You are designing the horizontal plate that ties a robot's floor scraper together. Its underside lies 92 mm above the floor. Lengths are ahead of the rear axle, widths from the middle.

Below it:
- the blade, 1,112 to 1,120 mm ahead, its ends swept forward;
- two lugs on the rocking pin, 370 mm long, at 990 and 1,102 mm ahead;
- wing pins at 640 mm out, 1,207 mm ahead, and stop pins at 646 mm out, 1,175 mm ahead, all tapped M8 on top;
- posts at 615 mm out, 1,032 mm ahead, and at 564 mm out, 1,136 mm ahead;
- rubber buffers that end the rocking, on M6 studs 179 mm out, 1,030 mm ahead;
- a sensor on each side over the path of the wing's magnet, on M4 screws 145 and 265 mm out, 1,080 mm ahead;
- cable clips, on M4 screws 210 mm out, 990 mm ahead.

The arms, 301 to 323 mm out, stand up to 102 mm high, but at most 75 mm from 1,035 mm ahead onward. The plate rocks 3 degrees each way over them. A nose cover stands on top, up to 1,176 mm ahead.

Loads are 2,500 N straight back at a wing's tip, 766 mm out, and a hoof's 3,000 N above a post. Slurry; 400 a year.

Wings, blade and lugs all hang from this plate, so it is one piece of 6 mm stainless 304, 1,344 mm wide, laser-cut, drilled and tapped.

Its rear edge steps forward to 1,040 mm over the arms. When the scraper rocks, the plate dips by about 17 mm there, to 75 mm, and only from that line on are the arms low enough. The front edge lies at 1,178 mm, just ahead of the nose cover. An ear on each side covers the wing's pivot and both posts, so a hoof's load above a post goes straight down into it.

Holes of 8.2 mm locate the wing and stop pins. The cover's screws stand 225 and 250 mm out, well beyond the lugs' tips, where the plate bends most. A blow on a wing still gives an estimated 213 MPa at the nearest hole, against a yield of 210 MPa, so this plate needs a load test.

The model, in build123d:

```python
"""Top plate. Ahead is -y, with y = 0 at the rear axle, and z = 0 is the plate's underside, 92 above the floor."""

import math
from build123d import *

ROCK_Y = -1030
ROCK_BUFFER_X = 179
TOP_T = 6
TOP_OUTLINE = [(280, -980, 10), (296, -1040, 10), (470, -1040, 150), (672, -975, 55), (672, -1262, 32), (540, -1178, 200)]
COVER_SCREWS = [(x, -993) for x in (-250, -225, 225, 250)]  # well beyond the lugs' tips
PIVOT = (640, -1207)
STOP_R = 32
STOP_ANGLE = 80
SENSOR_X, SENSOR_Y, SENSOR_PITCH = 205, -1080, 120  # over the magnet's path, clear of the front lug's weld
CLIP_EAR = 7
LEAD_D = 5.2
BEAM_CLIP = (200, -990)
EDGE_BREAK = 0.3  # cut edges that a hand or a hoof meets, on pieces too large for the tumbler, are brushed to this by hand
CLOSE = {8: 8.2, 10: 10.2}  # holes that locate their screws
CLEAR = {3: 3.4, 4: 4.5, 5: 5.5, 6: 6.6, 8: 9, 10: 11}


def sin(angle):
    return math.sin(math.radians(angle))


def cos(angle):
    return math.cos(math.radians(angle))


def polar(r, angle, about=(0, 0)):
    return (about[0] + r * cos(angle), about[1] + r * sin(angle))


def either(x, y):
    return [(x, y), (-x, y)]


def both(half):
    """A whole outline from its +x half."""
    return half + [(-p[0], *p[1:]) for p in half[::-1]]


def outline(points, plane=Plane.XY, corner=fillet):
    """A face through (x, y) or (x, y, corner size)."""
    with BuildSketch(mode=Mode.PRIVATE) as sketch:
        with BuildLine():
            Polyline(*[p[:2] for p in points], close=True)
        make_face()
        for p in points:
            if len(p) > 2:
                corner(sketch.vertices().sort_by_distance((p[0], p[1], 0))[0], p[2])
    face = sketch.sketch.face()
    return (face if face.normal_at().Z > 0 else -face).moved(plane.location)


def rims(part):
    """The outer edges of a flat plate, on both of its faces."""
    return [edge for face in part.faces().filter_by(Plane.XY) for edge in face.outer_wire().edges()]


def holes(points, d, plane=Plane.XY, depth=None):
    """So deep below the plane, or right through."""
    with Locations(*[plane.location * Pos(*p, 0 if depth else 500) for p in points]):
        Hole(d / 2, depth or 1000)


STOP_PIN = polar(STOP_R, STOP_ANGLE, PIVOT)
SENSOR_HOLES = [(SENSOR_X + way * SENSOR_PITCH / 2, SENSOR_Y) for way in (1, -1)]

with BuildPart() as p:
    extrude(outline(both(TOP_OUTLINE)), TOP_T)
    chamfer(rims(p), EDGE_BREAK)
    holes(either(*PIVOT) + either(*STOP_PIN), CLOSE[8])
    holes(either(ROCK_BUFFER_X, ROCK_Y), CLEAR[6])
    holes(COVER_SCREWS, 5)
    holes([q for hole in SENSOR_HOLES for q in either(*hole)], 4)
    holes(either(BEAM_CLIP[0] + LEAD_D / 2 + CLIP_EAR, BEAM_CLIP[1]), 4)

result = p.part
```
